The front of a small field tractor needs an upright cover that also carries its two headlamps.

Datum: the tractor's middle plane and the ground.
- Two upright tube posts stand behind the cover, from 460 to 500 mm each side of the middle and from 555 to 740 mm up. They can be drilled to suit it.
- A crossbar joins them, 580 to 620 mm up, with its front in the same plane.
- The side panels' outer faces lie 503 mm from the middle; the cover must hide their front edges.
- A sloping panel begins below it, with its top edge at 531 mm.
- Each lamp is 92 × 38 mm, centred 400 mm from the middle and 665 mm up. It has two M4 screws 80 mm apart, level, and a 9 mm spigot for its lead between them.
- Expect rain, stones, and knocks from crop and hands.
- Ten a year.

The cover is flat, so at ten a year it is laser-cut from sheet with no tooling. Aluminium 5052-H32 resists weather even where a stone chips the paint. It is 3 mm thick. The crossbar backs only the strip from 580 to 620 mm up; the 161 mm above that spans the 920 mm between the posts. Counted as a strip resting on the posts alone, it takes a 100 N push at mid-span with 100 × 920 / 4 / (161 × 3² / 6) = 95 MPa, about half of the sheet's yield of some 195 MPa. The top edge gives under the hand, by up to 64 mm on this count and less with the crossbar's help, but it springs back, so it needs no flanges.

It is 1,012 mm wide, which covers each side panel's edge with 3 mm to spare. It runs from 545 to 781 mm up, leaving a gap of about 14 mm to the sloping panel.

Four 6 mm holes over the posts' centrelines take 4.8 mm tapping screws, with room for the frame's scatter. Each lamp has two 4.5 mm holes and a 10 mm hole for its spigot. The outer lamp holes lie 20 mm inside the posts, so nuts fit behind them.

Corners have a 2 mm radius, and edges are broken before powder coating so that the paint holds there.

The model, in FreeCAD:

```python
"""Upper nose plate, drawn lying flat.

The origin is the middle of its back face's lower edge, 545 mm above the ground;
x points to the tractor's left, y up and z forward.
"""

import FreeCAD as App
import Part
from FreeCAD import Vector

SIDES = (1, -1)  # left, right
CLEAR = {3: 3.4, 4: 4.5, 5: 5.5, 6: 6.6, 8: 9, 10: 11, 12: 13}
TAPPING_CLEAR = 6
POST = 40
FRAME_HALF = 500
POST_X = FRAME_HALF - POST / 2
SKIN = 3
NOSE_HALF = 506
NOSE_TOP = 781
NOSE_BOTTOM = 545
LAMP_X = 400
LAMP_Z = 665
LAMP_SCREWS = 80
LAMP_HOLE = 10
NOSE_SCREWS = [(side * POST_X, z) for side in SIDES for z in (578, 718)]


def hole(x, z, diameter):
    """A cutter through the plate, z being the height above the ground."""
    return Part.makeCylinder(diameter / 2, SKIN + 2, Vector(x, z - NOSE_BOTTOM, -1))


plate = Part.makeBox(2 * NOSE_HALF, NOSE_TOP - NOSE_BOTTOM, SKIN, Vector(-NOSE_HALF, 0, 0))
corners = [e for e in plate.Edges if e.BoundBox.ZLength > SKIN / 2]
plate = plate.makeFillet(2, corners)

holes = [hole(x, z, TAPPING_CLEAR) for x, z in NOSE_SCREWS]
for side in SIDES:
    holes.append(hole(side * LAMP_X, LAMP_Z, LAMP_HOLE))
    for dx in (-LAMP_SCREWS / 2, LAMP_SCREWS / 2):
        holes.append(hole(side * LAMP_X + dx, LAMP_Z, CLEAR[4]))

result = plate.cut(holes)
Part.show(result)
```
